Behind the fixed ceramic disc of an outlet selector, three waterways must be sealed from each other and from outside, and the disc must be pressed forward against its turning partner. One piece should do both.

Origin: the selector's axis on the floor of its bore.
- Three 8 mm ports, in the floor and the disc alike, at (-6.75, 0), (0, 6.75) and (6.75, 0).
- The disc is 26 mm across and 3.5 mm thick. Its back stands 0.5 mm off the floor, and it can be recessed 1.5 mm to your outline.

The seal has to stay in the disc while the disc is pushed into the bore from the front. Normal pressure is up to 7 bar, but a kinked hose can bring the full 10 bar of the mains. Water reaches 80 °C. Quantity: 30,000 a year.

Neighbouring ports are 9.5 mm apart, which leaves only 2.5 mm between them at the 7 mm that I give them. Three separate rings would have to share that, so I join them into one trefoil with a single web between ports and 1.7 mm of wall outside.

It is compression moulded in silicone, which stands the hot water and keeps its spring. At 70 Shore A the thin webs resist being pushed sideways into a port better than a softer grade would.

Free height is 2.5 mm. The recess and the gap leave 2 mm, so it is squeezed by a fifth, and that squeeze presses the discs together. A bead, 0.35 mm proud and 1 mm high, runs round the middle and grips the recess, so the seal stays in during assembly. The mould parts at half height, which keeps flash off the sealing faces.

The webs are the weak spot. With 8 mm ports they would be 1.5 mm wide, and I expect those to give way somewhere above 8 bar and let water across to the other outlet, up to 2 bar short of the kinked-hose case. So the seal's ports are 7 mm, and the wall of 1.7 mm keeps the outline the same. The webs are 2.5 mm wide, and as their grip grows at least with their width, 8 bar becomes 8 × 2.5 / 1.5 = 13 bar once floor and disc match, which would cover the kinked hose; tests must show the limit.

The webs grip only where floor and disc back them, so I ask the designers of the bore and the disc to bring their ports down to 7 mm too. Until they do, the limit stays at 8 bar and the kinked-hose case is not met. The price is 23% of each port's area, and a selector that turns more stiffly, as about a third more rubber is squeezed.

The part in CadQuery (millimetres):

```python
"""Seat seal."""

import math

import cadquery as cq

PORT_R, PORT_D = 6.75, 7  # leaves webs of 2.5 mm; floor and disc need the same ports
PORTS = [(-PORT_R, 0), (0, PORT_R), (PORT_R, 0)]  # to the spout, from the cartridge, to the shower
SEAT_WALL = 1.7
SEAT_H = 2.5
BEAD = 0.35
BEAD_H = 1


def trefoil(wall, height, z=0, extra=0):
    """A plate in the outline of three joined seal rings, grown by extra."""
    r = PORT_D / 2 + wall + extra
    notch = (PORT_R + math.sqrt(2 * r**2 - PORT_R**2)) / 2  # x and y where neighbouring rings meet
    return (
        cq.Workplane("XY", origin=(0, 0, z))
        .moveTo(PORT_R - r, 0)
        .threePointArc((PORT_R + r, 0), (notch, notch))
        .threePointArc((0, PORT_R + r), (-notch, notch))
        .threePointArc((-PORT_R - r, 0), (r - PORT_R, 0))
        .close()
        .extrude(height)
        .edges("|Z")
        .fillet(1 - extra)
    )


ports = cq.Workplane("XY").pushPoints(PORTS).circle(PORT_D / 2).extrude(SEAT_H)

seal = (
    trefoil(SEAT_WALL, SEAT_H)
    .union(trefoil(SEAT_WALL, BEAD_H, (SEAT_H - BEAD_H) / 2, BEAD))
    .cut(ports)
)

result = seal
```
